Small springs that have climbed the inside of a vibratory bowl leave it over the top of its wall on a ramp that banks outward, and need an outer wall to lean on from 90° to 29°, going clockwise. The bowl's wall is 2 mm thick with an inside radius of 153 mm; at 90° the new wall takes over from it, and at 29° its inner face must arrive at 192.5 mm from the axis, against an upright plate whose top is 3 mm below the bowl's rim. Measured down from that rim, the ramp's upper face lies at 31 mm all along its outer edge, and the ramp is 2 mm thick. Yearly need: 300, for two shifts a day at about 130 Hz.

This wall carries the bowl's wall on outward, so it is the same 2 mm 304 sheet, laser cut and rolled to the same 153 mm inside radius. Swung out by 16° where it leaves the bowl, that arc reaches 192.5 mm at 29°, after 71° or 190 mm.

- **Height:** it is 34 mm high at the start. 31 mm stands above the ramp and continues the bowl's rim. The other 3 mm covers the ramp's 2 mm edge and leaves a little below it for the weld.
- **Upper edge:** it falls 0.9°, or 2.7 mm over the length, and so ends close to the top of the end plate.
- **Relief:** at 16° the sheet still overlaps the bowl's 2 mm wall for 2 / sin 16° = 7.3 mm. The lower corner is therefore cut back by 7.5 mm, 2.6 mm high.

CAD program (build123d, mm):

```python
"""Flare wall. Drawn about its own centre; its lower corner is cut back where it leaves the bowl's wall."""

import math
from build123d import *

PAST = 2
PLATE_R = 150
SHEET_T = 2
SKIRT_T = 3
BOWL_IN = PLATE_R + SKIRT_T
BOWL_R = BOWL_IN + SHEET_T
RIM_Z = 333
SPIRAL_TOP_Z = 303.6
FLARE_FROM, FLARE_TO, FLARE_SWING, FLARE_Z, FLARE_FALL = 90, 29, 16, 299, 0.9  # the wall's top band, swung outward
FLARE_SEAM, FLARE_RELIEF = 0.05, 2.8  # degrees


def sin(angle):
    return math.sin(math.radians(angle))


def cos(angle):
    return math.cos(math.radians(angle))


def polar(radius, angle):
    return (radius * cos(angle), radius * sin(angle))


def sector(inner, outer, start, end):
    """Part of a ring, counter-clockwise from start to end."""
    with BuildSketch() as sketch:
        with BuildLine():
            CenterArc((0, 0), outer, start, end - start)
            Line(polar(outer, end), polar(inner, end))
            CenterArc((0, 0), inner, end, start - end)
            Line(polar(inner, start), polar(outer, start))
        make_face()
    return sketch.sketch


def rolled(inner, thickness, start, end, height):
    """A strip rolled about the axis, standing on z = 0."""
    with BuildPart() as strip:
        extrude(sector(inner, inner + thickness, start, end), amount=height, dir=(0, 0, 1))
    return strip.part


FLARE_CENTRE = Vector(polar(BOWL_R, FLARE_FROM)) - Vector(polar(BOWL_R, FLARE_FROM + FLARE_SWING))


def flare_end():
    """Where the flare's inner face ends."""
    along = FLARE_CENTRE.dot(Vector(polar(1, FLARE_TO)))
    return Vector(polar(along + math.sqrt(BOWL_IN**2 - FLARE_CENTRE.length**2 + along**2), FLARE_TO))


root, end, height = FLARE_FROM + FLARE_SWING - FLARE_SEAM, flare_end() - FLARE_CENTRE, RIM_Z - FLARE_Z
with BuildPart() as wall:
    add(rolled(BOWL_IN, SHEET_T, end.get_angle(Vector(1, 0)), root, height))
    split(bisect_by=Plane(Pos(*polar(BOWL_R + PAST, root), height) * Rot(0, FLARE_FALL, 0)), keep=Keep.BOTTOM)
    add(rolled(BOWL_IN - PAST, SHEET_T + 2 * PAST, root - FLARE_RELIEF, root + PAST, SPIRAL_TOP_Z - SHEET_T - FLARE_Z), mode=Mode.SUBTRACT)

result = wall.part
```
